A spraying drone's arm folds down for transport. This part holds the arm level until a thumb releases it. Datum: the latch's pivot pin, x outward, z up.

- Pivot: a 4 mm pin fixed in a post 10 mm wide. The post's top is at z = 11, where the shut part may rest; its rear corner at x = -9.6, z = 8.8 stops it when open 15 degrees.
- Arm's lip: 16 mm wide, top at z = 0.5, outer face at x = 23, inner edge at x = 18.5 rounded 2 mm. When the arm is lifted, the lip swings in from outside, almost level at the end, on a 51 mm arc about the arm's pin at x = 24, z = -50.5. It must snap in by itself.
- Pull on the lip: 130 N outward in a hard landing. Wear must not bring play.
- A coil spring, 7 mm outside, stands at x = -15.5 on z = -5 and is 18 mm long when fitted.
- A battery slides past behind: half-width free is 9.5 mm at x = -17 and 6 mm at x = -23.
- Outdoors, chemical drift; 360 a year.

The lip must be held without play, so the hook is a wedge. It meets the lip while still 3 degrees open, and the spring draws it further down as the faces wear. The contact lies so that the pull tries to lift the hook with a lever of only 2.7 mm; friction above about 0.12 holds it, and the spring helps.

A 28 degree ramp under the nose lets the incoming lip lift the hook. Two cheeks straddle the post in a 10.6 mm slot, on a 4.05 mm hole, and the slot's roof rests on the post as the stop. The tail has a 7.5 mm seat for the spring and rises slightly at its end for the thumb. The body is 16 mm wide, like the lip; behind x = -17 it narrows to 10 mm, so that the battery passes.

I mill it from 6061-T6 flat bar: the profile first, then the back and the slot. At 360 a year a die would not pay.

The part in build123d (millimetres):

```python
"""Latch."""

import math
from build123d import *

UP = (Align.CENTER, Align.CENTER, Align.MIN)
DOWN = (Align.CENTER, Align.CENTER, Align.MAX)
SIDES = (1, -1)


def polar(r, angle):
    return r * math.cos(math.radians(angle)), r * math.sin(math.radians(angle))


POST_W = 10
FLANGE_FRONT = -1
LIP_Z = 51
LATCH_X = -24
LATCH_Z = 50.5
LATCH_W = 16
LATCH_ROOF = 11
LATCH_SLOT = POST_W + 0.6
LATCH_HOLE = 4.05
TAIL_END, TAIL_STEP = -23, -17  # the tail's end is as narrow as the post, so that the packs pass the rear latches
LATCH_SEAT, HOOK_WEDGE, HOOK_DROP, HOOK_RAMP, RAMP_TOP = 3, 8, 4.2, 28, 1.5
SPRING_X, SPRING_SEAT_D, SPRING_SINK = -15.5, 7.5, 2


def rounded(points):
    """A polygon whose corners (x, y, radius) are rounded; (x, y) stays sharp."""
    spots, runs = [Vector(p[0], p[1]) for p in points], []
    for k, point in enumerate(points):
        here, r = spots[k], point[2] if len(point) > 2 else 0
        a, b = (spots[k - 1] - here).normalized(), (spots[(k + 1) % len(spots)] - here).normalized()
        half = math.acos(max(-1, min(1, a.dot(b)))) / 2
        runs.append([here + a * (r / math.tan(half)), here + (a + b).normalized() * (r / math.sin(half) - r), here + b * (r / math.tan(half))] if r else [here])
    edges = []
    for run, after in zip(runs, runs[1:] + runs[:1]):
        if len(run) == 3:
            edges.append(Edge.make_three_point_arc(*run))
        if (after[0] - run[-1]).length > 1e-6:
            edges.append(Edge.make_line(run[-1], after[0]))
    face = Face(Wire(edges))
    return face if face.normal_at().Z > 0 else -face


def swing(x, z, angle):
    """A point of the side view, turned anticlockwise about the origin."""
    c, s = polar(1, angle)
    return x * c - z * s, x * s + z * c


lip_x, lip_z = swing(FLANGE_FRONT - LATCH_X, LIP_Z - LATCH_Z, -LATCH_SEAT)
hook_top, hook_tip = (lip_x + (lip_z - z) * math.tan(math.radians(HOOK_WEDGE - LATCH_SEAT)) for z in (LATCH_ROOF, -HOOK_DROP))
nose = hook_tip + 0.8 + (HOOK_DROP + RAMP_TOP) / math.tan(math.radians(HOOK_RAMP))
with BuildPart() as latch:
    with BuildSketch(Plane.XZ):  # thumb tail, cheeks, and a hook with a ramp for the incoming lip
        add(rounded([(TAIL_END, LATCH_ROOF + 2), (TAIL_END + 3, LATCH_ROOF), (-5.5, LATCH_ROOF, 3.2), (-3.6, -3.7, 3), (3.6, -3.7, 3), (5.5, LATCH_ROOF, 3.2),
                     (hook_top, LATCH_ROOF, 3.2), (hook_tip, -HOOK_DROP), (hook_tip + 0.8, -HOOK_DROP), (nose, RAMP_TOP, 1.5), (hook_tip + 4, 15, 8), (9, 22, 16),
                     (-9, 16, 12), (TAIL_END, 17, 1.5)]))
    extrude(amount=LATCH_W / 2, both=True)
    with Locations(*[(TAIL_STEP, s * (POST_W + LATCH_W) / 2, LATCH_ROOF) for s in SIDES]):
        Box(LATCH_W, LATCH_W, 2 * LATCH_W, align=(Align.MAX, Align.CENTER, Align.CENTER), mode=Mode.SUBTRACT)
    with Locations((0, 0, LATCH_ROOF)):
        Box(20, LATCH_SLOT, 20, align=DOWN, mode=Mode.SUBTRACT)
        with Locations((SPRING_X, 0)):
            Cylinder(SPRING_SEAT_D / 2, SPRING_SINK, align=UP, mode=Mode.SUBTRACT)
    with Locations(Plane.XZ):
        Hole(LATCH_HOLE / 2)

result = latch.part
```
